Backbone of a 5 ml hand pipette. Heights in mm from the handle's foot, on the axis.
- Below: M14 × 1 inside, −5 to 10.8, for the lower unit, a spring seat and a stop screw. The screw's 12.4 nose is guided above that.
- Handle bore: 25.2 up to a shoulder at 10, then 24.3 narrowing to 22.7 at 95.5.
- Trim ring on a sleeve, 18 across, 13.8 to 51.2 over both; ring stopped 60° each way. Its slider, 10.4 wide, drops 2.5 at the back.
- Spindle 7, borne above and below a counter of rings 14.8 across (53.4 to 78.4). Pinions on a 1 mm pin, 8.4 behind. One column shows in front.
- Click wheel 15.6 across and its lock, 81 to 91.
- Top: M15 × 0.75 outside, to 108, round a 12 clutch. Keys 17.2 × 3 in the panel.
- Two 2 mm push rods at radius 10.3, 35° either side of the front.
- 40 N down on the axis, held up 20 behind it.
- Steam at 121 °C; 20,000 a year.

Everything that sets the stroke hangs on this piece, so it must be stiff and stay so after steam. I mould it in PPS-GF40.

Three bays open to front and back, so two slides form them and the rings go in sideways. Two side posts join the decks, 18.6 mm apart at the trim ring and 17.1 mm above. The load gives 40 × 20 = 800 N·mm. With a modulus of about 60 mm³ at the lower bay, that is under 20 MPa.

The spindle runs in 7.1 mm bores through two decks. A flange at 8 to 10 mm meets the handle's shoulder. A mask with a 3.6 mm slit and a pointed index stands 0.3 mm before the rings. At the back, a track guides the slider, and a lip on it stops the trim ring.

The unscrewing core forms the lower thread. The pin's 1 mm seats lie too deep to core, so they are drilled in line after moulding.

The part in build123d (millimetres):

```python
"""Frame."""

from math import cos, radians, sin
from build123d import *

DRAFT = 0.6
UP = (Align.CENTER, Align.CENTER, Align.MIN)
TIP_L = 160
CONE_DEPTH = 10.5
NOSE_Z = TIP_L - CONE_DEPTH
NOSE_L = 19
CYLINDER_Z = NOSE_Z + NOSE_L
CYLINDER_L = 31.5
CAP_SKIRT = 5
CAP_SHOULDER = 15
CAP_WELL = 2.5
CAP_Z = CYLINDER_Z + CYLINDER_L - CAP_SKIRT
BARREL_Z = 163.5
BARREL_L = 50.5
SPIGOT_L = 5.5
COLLAR_Z = BARREL_Z + BARREL_L - SPIGOT_L
COLLAR_CEILING = 18
FOOT = 229
STEP_H = 10
FOOT_BORE = 12.6
ROOM_LOW = 12.15
ROOM_TOP = 11.35
RELEASE = 2.5
WING_X, WING_H, TRACK_Y, RELEASE_Y, RELEASE_H = 5.2, 23.5, 9.3, 8.25, 19  # the offset slider's track and spring
BOSS_H = -5
BASE_THREAD = 14
BASE_TOP = 10.8
FLANGE_H = 8
FRAME_FRONT, FRAME_TOP, NECK_THREAD, NECK_TOP, NECK_BORE, POST = -10.3, 95.3, 15, 108, 12.2, 5.4
WALL_Y, LIP_X, LIP_Y, LIP_H, LIP_TOP, MASK_Y, SLIT = 6.2, 4.3, 8.05, 29.5, 32.9, -7.7, 3.6
BAYS = [(9.3, 13.7, 51.4, WALL_Y), (8.55, 53.4, 78.6, MASK_Y), (8.55, 81, 93.3, 0)]  # half width, floor, ceiling, parting
OFFSET_BAY, COUNTER_BAY, LOCK_BAY = BAYS
FIRST_STOP = 16
SEAT_H = 2.7
SEAT_FLOOR = 1.7
LEDGE_H = 14.2
SLEEVE_FLANGE = 1.2
CUP_R = 6.2
WASHER_T = 0.5
ROD_COLLAR_Z = FOOT + 0.7
SPINDLE_D = 7
JOURNAL = SPINDLE_D / 2 + 0.05
CLIP_T = 0.7
THRUST_H = COUNTER_BAY[2] - 0.2
CLIP_H = THRUST_H - WASHER_T - CLIP_T
RING_PITCH = 5.4
DRIVE_H = COUNTER_BAY[1] + 0.05
DRIVE_FACE = 1.9
PINION_Y = 8.4
PIN_D = 1
PIN_L = 29.5
PIN_H = LOCK_BAY[1] - PIN_L
RING_H = [DRIVE_H + DRIVE_FACE + 0.1 + k * RING_PITCH for k in range(4)]
LEAF_T = 0.15
LOCK_H = LOCK_BAY[1] + LEAF_T
LOCK_L = 6.85
LOCK_ROOT = 7
CLUTCH_H = 97
OFFSET_WAIST = (FIRST_STOP + 1.2, LIP_H + 0.3)
PUSH_D = 2
PUSH_R = 10.3
PUSH_ANGLE = 35
PUSH_AT = [(s * PUSH_R * sin(radians(PUSH_ANGLE)), -PUSH_R * cos(radians(PUSH_ANGLE))) for s in (-1, 1)]
SPRINGS = {  # wire, outside, active coils, free length, fitted length
    "return": (0.6, 8, 15, 53.5, ROD_COLLAR_Z - WASHER_T - CAP_Z - CAP_WELL),
    "blow_out": (0.9, 8.8, 3, 11.4, LEDGE_H - SLEEVE_FLANGE - SEAT_H - SEAT_FLOOR),
    "ejector": (1.1, 21, 3, 24, COLLAR_Z + COLLAR_CEILING - CAP_Z - CAP_SHOULDER),
    "clutch": (0.9, 9.4, 4, 13.4, CLUTCH_H - LOCK_H - LOCK_L + 0.5),
    "detent": (0.4, 2.2, 12, 10.5, 9),
    "slider": (0.3, 2.2, 14, 11, 9)}


def outline(plane, *points):
    """A closed sketch through (u, v) or (u, v, corner radius)."""
    with BuildSketch(plane) as sketch:
        Polygon(*[p[:2] for p in points], align=None)
        for u, v, radius in (p for p in points if len(p) == 3):
            fillet(sketch.vertices().sort_by_distance((u, v, 0))[0], radius)
    return sketch.sketch


def profile(*points):
    """The half section (r, z) of a round piece."""
    return outline(Plane.XZ, *points)


def facing(y):
    """An upright plane at y, with x and height as its axes; it looks to the front."""
    return Plane.XZ.offset(-y)


def frame_bore(start):
    """The spindle's bearings and the clutch's chamber."""
    bore, step = NECK_BORE / 2, LOCK_BAY[2] - 1
    return profile((0, start), (JOURNAL, start), (JOURNAL, step), (bore - 0.03, step), (bore + 0.15, NECK_TOP), (0, NECK_TOP))


def bay(half, floor, ceiling, parting):
    """The room between two decks, which opens to front and back."""
    with BuildPart() as space:
        with BuildSketch(facing(parting)), Locations((0, (floor + ceiling) / 2)):
            Rectangle(2 * half, ceiling - floor)
        extrude(amount=22, both=True, taper=-DRAFT)
    return space.part


def slider_track():
    """Stands on the lowest deck: it guides the offset slider, bears the finger's push and seats the spring."""
    floor, stop, top = OFFSET_BAY[1] - 0.5, WING_H - RELEASE, RELEASE_H + SPRINGS["slider"][4] + 0.1
    pocket, x = SPRINGS["slider"][1] + 0.25, WING_X + 1.2
    with BuildPart() as track:
        extrude(outline(Plane.XY.offset(floor), (-x, WALL_Y), (x, WALL_Y), (x - 0.1, 10), (WING_X, 10.6), (-WING_X, 10.6), (0.1 - x, 10)),
                LIP_H - floor)
        with Locations((0, TRACK_Y + 1, stop)):
            Box(2 * WING_X + 0.12, 2, 20, align=UP, mode=Mode.SUBTRACT)
        with Locations((0, RELEASE_Y + 1, RELEASE_H)):
            Box(pocket, pocket + 2, top - RELEASE_H, align=UP, mode=Mode.SUBTRACT)
            Box(1.45, pocket + 2, 20, align=UP, mode=Mode.SUBTRACT)
        with Locations((0, (LIP_Y + TRACK_Y) / 2, LIP_H)):
            Box(2 * LIP_X, TRACK_Y - LIP_Y, LIP_TOP - LIP_H, align=UP)
        add(bay(LIP_X, floor - 1, OFFSET_WAIST[0] + 0.3, WALL_Y), mode=Mode.SUBTRACT)  # room for the ring's foot
    return track.part


def counter_mask():
    """Stands before the rings: its slit shows one column of figures, over an index."""
    low, high, sill = COUNTER_BAY[1] - 0.5, COUNTER_BAY[2] + 0.5, RING_H[0] - 0.2
    with BuildPart() as mask:
        extrude(outline(facing(MASK_Y), (-4.5, low), (4.5, low), (4.5, high), (-4.5, high)), 1.2)
        extrude(outline(facing(MASK_Y), (-SLIT / 2, sill), (-0.7, sill), (0, sill + 1.3), (0.7, sill), (SLIT / 2, sill),
                        (SLIT / 2, CLIP_H - 0.5), (-SLIT / 2, CLIP_H - 0.5)), 1.2, mode=Mode.SUBTRACT)
    return mask.part


drilled = True

base, deck = BASE_THREAD / 2, OFFSET_BAY[1]
posts = outline(Plane.XY, (-16, 0.3 - POST), (0, -0.35 - POST), (16, 0.3 - POST), (16, POST - 0.3), (0, POST + 0.35), (-16, POST - 0.3))
with BuildPart() as frame:
    revolve(profile((0, BOSS_H), (8.8, BOSS_H), (8.8, FLANGE_H), (FOOT_BORE - 0.1, FLANGE_H), (FOOT_BORE - 0.1, STEP_H),
                    (ROOM_LOW - 0.3, STEP_H), (9, STEP_H + 0.2), (9, deck - 2.1), (ROOM_LOW - 0.15, deck - 1.9),
                    (ROOM_TOP - 0.1, FRAME_TOP - 0.2), (0, FRAME_TOP)))
    for half, *levels in BAYS:
        with BuildPart(mode=Mode.SUBTRACT):
            add(bay(15, *levels))
            extrude(posts, NECK_TOP, mode=Mode.SUBTRACT)
            add(bay(half, *levels))
    add([slider_track(), counter_mask()])
    with Locations((0, MASK_Y + 7, THRUST_H)):  # flat seat for the thrust washer
        Box(10, 14, 1, align=UP)
    with Locations((0, 0, LOCK_BAY[2] - 1)), GridLocations(0, 2 * (6.3 + 3), 1, 2):
        Box(24, 6, 5, align=UP, mode=Mode.SUBTRACT)
    with Locations((0, FRAME_FRONT - 2, STEP_H + 1)):
        Box(24, 4, 90, align=UP, mode=Mode.SUBTRACT)
    with Locations((0, 0, LOCK_BAY[2] + 0.1)):
        Cylinder(NECK_THREAD / 2, NECK_TOP - LOCK_BAY[2] - 0.1, align=UP)
    with Locations((0, -LOCK_ROOT - 1.1, LOCK_BAY[2])):  # lets the pawl's teeth pass
        Box(2.6, 2, 20, align=UP, mode=Mode.SUBTRACT)
    with Locations((0, 0, FRAME_TOP - 0.5)):  # keys in the panel's deck
        Box(17.2, 3, 2.4, align=UP)
    revolve(profile((0, BOSS_H), (base, BOSS_H), (base, BASE_TOP), (CUP_R + 0.05, BASE_TOP), (CUP_R + 0.05, deck + 0.5),
                    (0, deck + 0.5)), mode=Mode.SUBTRACT)
    revolve(frame_bore(OFFSET_BAY[2] - 1), mode=Mode.SUBTRACT)
    if drilled:
        with Locations((0, PINION_Y, PIN_H - 1)):  # the pinions' pin holds by its knurl in the upper deck
            Cylinder(PIN_D / 2, PIN_L + 1, align=UP, mode=Mode.SUBTRACT)
    with BuildSketch(Plane.XY.offset(STEP_H + 1)), Locations(*[(x, y - 2) for x, y in PUSH_AT]):
        SlotCenterToCenter(4, PUSH_D + 0.3, rotation=90)
    extrude(amount=LOCK_BAY[1] - STEP_H, mode=Mode.SUBTRACT)
    with Locations(*[(x, y, STEP_H) for x, y in PUSH_AT]):
        Cylinder(PUSH_D / 2 + 0.12, 5, mode=Mode.SUBTRACT)

result = frame.part
```
